- Holds an obstacle radar on the flat front wall of a firefighting drone, looking straight ahead.
- Datum: centre of the wall's lead hole, on its front face.
- Radar: 94 wide, 22 high, 14 mm deep, 45 g, without screw holes. Its front must stay uncovered. A 4 mm lead leaves the middle of its back.
- A rubber grommet in the lead hole stands 2.4 mm proud of the wall and is 9.6 mm across.
- The wall has two 4.5 mm holes, 66 mm left and right of the datum.
- A camera above starts 26 mm over the datum and reaches 28 mm ahead of the wall. The radar's face must be at least level with its front. The wall ends 23 mm below the datum.
- Spray, soot and rotor vibration.
- 60 a year.

The radar has to stand well off the wall, with its lead and a grommet behind it. At 60 a year a sintered PA12 block does this in one piece, without a mould.

The bar is 168 x 26 mm and 26 mm deep. A front pocket of 94.4 x 22.4 mm, 12 mm deep, leaves the radar 2 mm proud, so its face is 28 mm from the wall, level with the camera. A 4 mm web backs it, with an 8 mm hole for the lead. The pocket has 0.2 mm of play all round and only locates the radar; it is glued to the web with neutral-cure silicone, or vibration would shake it out. Behind the web a 10 mm deep hollow clears the grommet and saves material.

The ends stay solid round the screws at ±66 mm, so tightening squeezes a full 23 mm of plastic and not a thin wall. The M4 heads sink into 8.5 mm wells, 3 mm deep. The front corners are rounded by 5 mm.

The model, in build123d:

```python
"""Radar bracket."""

from build123d import *

SKIN = 3
CLEAR = {2.5: 2.9, 3: 3.4, 4: 4.5, 5: 5.5, 6: 6.6, 8: 9}
Y = Vector(0, 1, 0)
Z = Vector(0, 0, 1)
RADAR = (94, 22, 14)
RADAR_SCREW_X = 66
RADAR_BAR = (168, 26, 26)


def outline(points, plane=Plane.XY):
    """A closed outline with its corners rounded or chamfered."""
    with BuildSketch() as sketch:
        with BuildLine():
            Polyline(*[p[:2] for p in points], close=True)
        make_face()
        for u, v, size in (p for p in points if len(p) > 2):
            corner = sketch.vertices().sort_by_distance((u, v, 0))[0]
            fillet(corner, size) if size > 0 else chamfer(corner, -size)
    return plane * sketch.sketch


def both_sides(half):
    """An outline that is symmetric about x = 0, from its right half."""
    return half + [(-p[0], *p[1:]) for p in reversed(half)]


def rods(points, along, d, length, mode=Mode.ADD):
    with Locations(*[Plane(p, z_dir=along) for p in points]):
        Cylinder(d / 2, length, align=(Align.CENTER, Align.CENTER, Align.MIN), mode=mode)


def holes(points, along, d, depth):
    rods(points, along, d, depth, Mode.SUBTRACT)


def block(x, y, z, r=0, axis=Axis.Z, mode=Mode.ADD):
    """A box between pairs of limits, its edges along one axis rounded."""
    box = Solid.make_box(*(abs(b - a) for a, b in (x, y, z)), Plane((min(x), min(y), min(z))))
    add(box.fillet(r, box.edges().filter_by(axis)) if r else box, mode=mode)


def about(size, middle=0):
    return middle - size / 2, middle + size / 2


SIDES = (-1, 1)

w, h, t = RADAR_BAR
with BuildPart() as bracket:
    extrude(outline(both_sides([(w / 2, 0), (w / 2, -t, 5)]), Plane.XY.offset(-h / 2)), h, Z)
    block(about(RADAR[0] + 0.4), (-t, RADAR[2] - 2 - t), about(RADAR[1] + 0.4), mode=Mode.SUBTRACT)
    block(about(RADAR[0]), (-10, 0), about(h - 2 * SKIN), mode=Mode.SUBTRACT)
    holes([(0, 0, 0)], -Y, 8, t)
    holes([(s * RADAR_SCREW_X, 0, 0) for s in SIDES], -Y, CLEAR[4], t)
    holes([(s * RADAR_SCREW_X, -t, 0) for s in SIDES], Y, 8.5, 3)

result = bracket.part
```
